Please design the shaft on which a steriliser's lid turns. Positions are measured from the middle of the machine, the same to left and right.

Bronze bushes of 16 mm bore sit in fixed cheeks from 210 to 222 mm. The lid's two arms, also bored 16 mm, follow from 222 to 230 mm. Outside each arm come a washer, a disc spring and an M12 lock nut, 19.2 mm in all, which press the arms inward with up to 1.8 kN. Between the cheeks lies a tube of 17 mm bore.

The lid is hung first, and the shaft is then pushed in from one side through everything.

With the lid shut, each balance spring bears on the shaft with 1.2 kN, centred at 172 mm, and each arm with 0.85 kN at 226 mm. The lid swings 80° a few times a day in a damp room. We make 600 a year.

Because the shaft goes in from one side, nothing on it may be thicker than the bushes' bore. It is a plain bar, 15.9 mm in diameter, with an M12 thread at each end. That leaves 0.1 mm of play in the bushes. It is turned from stainless 303, which cuts freely and stands the damp.

The thick part is 458 mm long and ends 1 mm inside each arm's outer face. The washers therefore press on the arms and not on the shaft's shoulders. Each thread is 24 mm long, enough for the washer, disc spring and nut with about 4 mm to spare. Chamfers on the threads and shoulders help it through the bores.

Bending tests the diameter. With levers from the bush's middle at 216 mm, and both loads bending it the same way, 1,200 × 44 + 850 × 10 = 61 N·m. Over 395 mm³ that is 155 MPa, below the 190 MPa yield of soft 303.

The part in CadQuery (millimetres):

```python
"""Hinge shaft. M12 at both ends."""

import cadquery as cq

ARM_X = 222
ARM_T = 8
SHAFT_D = 16
SHAFT_END = 24


SHAFT_HALF = ARM_X + ARM_T - 1
SHAFT_OUTSIDE = [
    (4.8, SHAFT_HALF + SHAFT_END),
    (6, SHAFT_HALF + SHAFT_END - 1.2),
    (6, SHAFT_HALF),
    (SHAFT_D / 2 - 0.55, SHAFT_HALF),
    (SHAFT_D / 2 - 0.05, SHAFT_HALF - 0.5),
]

half = [(0, SHAFT_HALF + SHAFT_END)] + SHAFT_OUTSIDE

result = (
    cq.Workplane("XZ")
    .polyline(half + [(r, -z) for r, z in half[::-1]])
    .close()
    .revolve(360, (0, 0, 0), (0, 1, 0))
)
```
